- Two of these mesh with each other and carry a robot's flange drive across its tilt axis at 1:1, on shafts 118 mm apart.
- Shaft: 20 mm, with a 6 x 6 x 18 mm key sunk 3.5 mm. It ends 19 mm from the datum, with an M8 thread in its end.
- Datum: the face of the shaft's bearing, an open 6904. The inner ring, 25.4 mm across, turns with the shaft; the outer ring, about 31 mm across inside, and the bearing's housing are flush with it and stand still.
- Room round each shaft: 65 mm radius, and 33 mm deep from the datum to a cover.
- Torque 42 N m at peak, reversing, at up to 2,080 rpm.
- Shares its grease with the wrist.
- 800 a year.

Equal gears 118 mm apart at module 2 have 59 teeth each. The tips reach 61 mm radius, 4 mm inside the wall, and one drawing serves both shafts.

Peak tooth force is 42 / 0.059 = 0.71 kN, and it reverses, so the gear is 16MnCr5: turned, hobbed, case hardened and ground.

The gear is 20 mm long. Its teeth take 18 mm, and a 28 mm boss stands 2 mm out toward the bearing, so that the teeth clear the still housing. The shaft ends 1 mm inside the gear. A screw and large washer therefore clamp the gear against the inner ring, not against the shaft's end. With a 3 mm washer and an 8 mm head, the stack ends 31 mm from the datum, 2 mm short of the cover.

The keyway runs right through and leaves 0.3 mm over the key.

It reaches 12.8 mm from the axis, so a boss no wider than the inner ring would be cut open. At 28 mm the boss overhangs that ring by 1.3 mm all round, but only over the gap where the balls and cage run, below the face. It ends (31 - 28) / 2 = 1.5 mm short of the still outer ring.

The model, in FreeCAD:

```python
"""Cross gear."""

import math

import FreeCAD as App
import Part
from FreeCAD import Vector

BACKLASH = 0.12
WRIST_MODULE = 2
CROSS_GEAR_TEETH = 59
CROSS_GEAR_WIDTH = 20
SHAFT_D = 20
SHAFT_KEY = dict(b=6, h=6, sunk=3.5)


def polar(radius, angle):
    return radius * math.cos(math.radians(angle)), radius * math.sin(math.radians(angle))


def half_tooth(module, teeth, radius):
    """Half the angle that an involute tooth of 20 degrees takes up at that radius."""
    pitch, pressure = module * teeth / 2, math.radians(20)
    roll = math.acos(min(pitch * math.cos(pressure) / radius, 1))
    return math.degrees((math.pi * module / 2 - BACKLASH) / (2 * pitch) + math.tan(pressure) - pressure - math.tan(roll) + roll)


def spur(module, teeth):
    """A spur gear's outline, with a tooth on +x."""
    pitch, marks = module * teeth / 2, []
    flank = [(r, half_tooth(module, teeth, r)) for r in (pitch - 1.25 * module, pitch, pitch + module)]
    for k in range(teeth):
        for side in (-1, 1):
            marks.append([Vector(*polar(r, 360 * k / teeth + side * a), 0) for r, a in flank[::-side]])
    edges = []
    for mark, following in zip(marks, [*marks[1:], marks[0]]):
        edges.append(Part.Arc(*mark).toShape())
        edges.append(Part.LineSegment(mark[-1], following[0]).toShape())
    return Part.Face(Part.Wire(edges))


def seat(d, start, end, lead):
    """The room of a bore, with a lead-in at both mouths."""
    r = d / 2
    profile = [(0, start), (r + lead, start), (r, start + lead), (r, end - lead), (r + lead, end), (0, end), (0, start)]
    face = Part.Face(Part.makePolygon([Vector(x, 0, z) for x, z in profile]))
    return face.revolve(Vector(0, 0, 0), Vector(0, 0, 1), 360)


def hub_keyway(key, bore, start, end):
    return Part.makeBox(keyway_top(key, bore), key["b"], end - start, Vector(0, -key["b"] / 2, start))


def keyway_top(key, bore):
    return bore / 2 + key["h"] - key["sunk"] + 0.3


teeth = CROSS_GEAR_TEETH
start = 2
end = CROSS_GEAR_WIDTH
length = CROSS_GEAR_WIDTH
bore = SHAFT_D
hub = 28
back = 0

gear = Part.makeCylinder(hub / 2, length - back, Vector(0, 0, back))
toothed = spur(WRIST_MODULE, teeth).translated(Vector(0, 0, start)).extrude(Vector(0, 0, end - start))
gear = gear.fuse(toothed).removeSplitter()
gear = gear.cut(seat(bore, back, length, lead=0.5))
gear = gear.cut(hub_keyway(SHAFT_KEY, bore, back, length))

result = gear.removeSplitter()
Part.show(result)
```
